The last pole in a row of switch poles has an open side, where its turning rotor shows. A cap must close it and insulate it from the earthed steel plate that clamps the row.

Datum: the rotor's axis on the pole's outer face; X forward, Y up, Z outward.
- The rotor's coupling jaws stand out to Z 3.3 within a radius of 10 mm, and turn 50°. Nothing may touch them.
- Two M5 tie rods pass at X 6, Y ±44 and clamp cap and plate against the pole.
- The plate lies flat on the cap from X −33 to 19 and Y ±51. It has a hole of 27 mm diameter round the axis, through which the cap may protrude.
- Rated 690 V, flame-retardant, inside a cabinet.
- 20,000 a year.

The cap must insulate, carry clamping pressure and clear a turning part. I mould it in PA6-GF30 V0, which is stiff enough to be clamped between pole and plate.

It is a flat sheet 2 mm thick, 62 × 102 mm, with two 5.4 mm holes for the rods. In front it reaches 11 mm past the steel plate, which lengthens the path to earth. At the rear it ends 1 mm before the plate's flat does.

A flat sheet would foul the jaws, so the middle bulges outward as a cup. Inside it is 3.8 mm deep, 0.5 mm more than the jaws need, and about 11 mm in radius, 1 mm clear of them. Outside it is 26.4 mm across and passes through the plate's 27 mm hole. Floor and side of the cup are about 2 mm as well, so the moulding cools evenly, and 2° of draft frees it from the tool.

The model, in FreeCAD:

```python
"""End cap. Closes the last pole's side and covers its rotor"""

import math
import FreeCAD as App
import Part
from FreeCAD import Vector

TIE_X = 6
TIE_Y = 44
TIE_HOLE = 5.4
JOURNAL = 13.2
DOG_H = 3.3
CASE_Y = 51
CAP_T = 2


def drafted(radius, height, angle):
    """A circle at height 0, extruded up with draft, so that it narrows on the way."""
    return Part.makeCone(radius, radius - height * math.tan(math.radians(angle)), height)


cap = Part.makeBox(62, 2 * CASE_Y, CAP_T, Vector(-32, -CASE_Y, 0))
corners = [e for e in cap.Edges if abs(e.CenterOfMass.z - CAP_T / 2) < 1e-6]
cap = cap.makeFillet(4, corners)
for y in (TIE_Y, -TIE_Y):
    cap = cap.cut(Part.makeCylinder(TIE_HOLE / 2, CAP_T, Vector(TIE_X, y, 0)))

cap = cap.fuse(drafted(JOURNAL, DOG_H + 0.5 + CAP_T, 2)).removeSplitter()
cap = cap.cut(drafted(JOURNAL - CAP_T, DOG_H + 0.5, 2))

result = cap
Part.show(result)
```
